The hub turns on a fixed spindle, carries a vehicle's drive wheel and encloses its greased reducer. 800 a year.

Datum: the outer face of the side plate behind it; measure outward.
- Two ball bearings, 100 mm outside and 10 mm wide, at 10.5 to 20.5 and 31 to 41 mm.
- A lip seal for a 100 mm bore, 6 mm wide, from 3.5 mm.
- The end cap seats at 45 mm: pilot for the same bore, 3.8 mm long, 4 mm flange, and an O-ring of 100 mm bore and 1.5 mm cord under it. Three M3 screws on a 117 mm circle hold it when the wheel is off.
- The wheel's rim slides over with a 128 mm bore. Six M5 screws on the same circle pass through rim and cap flange.

Load is 4.9 kN at 33 mm, torque 45 N m at peak. The hub gets warm in use, and the bearings must stay tight in it.

Everything here is round and on one axis, so the hub is turned from thick tube. Aluminium 6061-T6 keeps the wheel light, and anodising protects it.

It is 42 mm long, from 3 mm off the side plate to the cap. One bore takes seal, bearings and cap pilot. It is made 99.94 mm, a tight fit, because aluminium grows more than the steel rings as it warms. Between the bearings a shoulder of 95 mm bore, 10.5 mm wide, fixes both outer rings.

Outside it is 127.94 mm, so the rim slides on with 0.06 mm of play and is backed by the hub. The 14 mm wall between leaves room for the M5 threads, 14 mm deep. There are twelve of them, so the rim can go on in either of two sets. The M3 threads lie midway between. A step 1.15 mm deep at the bore's mouth squeezes the O-ring under the cap.

The model, in CadQuery:

```python
"""Hub. Z points outward; z = 0 is the hub's inner end, 3 mm off the side plate's outer face."""

from math import cos, radians, sin
import cadquery as cq

PITCH = {3: 0.5, 4: 0.7, 5: 0.8, 6: 1.0}
LEAD_IN = 0.5
FIT = 0.03  # play of a pilot, taken off the shaft
WHEEL_W = 50
WHEEL_GAP = 8
RIM_BORE = 128
RIM_LIP_T = 9
RIM_PCD, RIM_PHASE, RIM_STEP = 117, -15, 30
HUB_BEARING = (80, 100, 10)  # 61816
SLEEVE_L = 10.5
HUB_BEARING_AT = (SLEEVE_L, 2 * SLEEVE_L + HUB_BEARING[2])
HUB_AT, HUB_BORE, HUB_SHOULDER_D = 3, HUB_BEARING[1] - 0.06, 95  # P7, to stay tight when warm
CAP_FLANGE_T = 4
WHEEL_FACE = WHEEL_GAP + WHEEL_W
CAP_AT = WHEEL_FACE - RIM_LIP_T - CAP_FLANGE_T
HUB_L = CAP_AT - HUB_AT
ORING_GROOVE_D = 104.2
ORING_GROOVE_H = 1.15


def polar(d, count, start=0):
    """Evenly spaced places on a circle of diameter d."""
    return [(d / 2 * cos(radians(start + 360 * k / count)), d / 2 * sin(radians(start + 360 * k / count))) for k in range(count)]


FLANGE_SCREWS = polar(RIM_PCD, 3, RIM_PHASE + RIM_STEP / 2)
RIM_HOLES = polar(RIM_PCD, 360 // RIM_STEP, RIM_PHASE)  # the rim goes on in either of two sets
THREAD_L = {"post": 11, "deck": 12, "bar": 12, "cover": 7.5, "case": 10, "motor": 11, "clamp": 6, "spindle": 9.5, "rim": 14, "flange": 7.5}
HUB_SHOULDER = (HUB_BEARING_AT[0] + HUB_BEARING[2] - HUB_AT, HUB_BEARING_AT[1] - HUB_AT)
HUB_SECTION = [(HUB_BORE, 0, LEAD_IN), (RIM_BORE - 2 * FIT, 0, 1), (RIM_BORE - 2 * FIT, HUB_L, LEAD_IN), (ORING_GROOVE_D, HUB_L),
               (ORING_GROOVE_D, HUB_L - ORING_GROOVE_H), (HUB_BORE, HUB_L - ORING_GROOVE_H, 0.3), (HUB_BORE, HUB_SHOULDER[1]),
               (HUB_SHOULDER_D, HUB_SHOULDER[1]), (HUB_SHOULDER_D, HUB_SHOULDER[0]), (HUB_BORE, HUB_SHOULDER[0])]


def half_section(corners):
    """A sketch to revolve about Z."""
    points = [(d / 2, z) for d, z, *_ in corners]
    sketch = cq.Sketch().polygon(points + points[:1])
    for d, z, size in (c for c in corners if len(c) == 3):
        sketch = sketch.reset().vertices(cq.NearestToPointSelector((d / 2, z, 0))).chamfer(size)
    return sketch.reset()


def tapped(body, places, z, d, depth):
    """Blind threads, down from z, drilled three pitches deeper."""
    return (
        body.copyWorkplane(cq.Workplane("XY", origin=(0, 0, z)))
        .pushPoints(places)
        .hole(d, depth)
        .pushPoints(places)
        .hole(d - PITCH[d], depth + 3 * PITCH[d])
    )


hub = cq.Workplane("XZ").placeSketch(half_section(HUB_SECTION)).revolve(360, (0, 0, 0), (0, 1, 0))
hub = tapped(hub, RIM_HOLES, HUB_L, 5, THREAD_L["rim"])
hub = tapped(hub, FLANGE_SCREWS, HUB_L, 3, THREAD_L["flange"])

result = hub
```
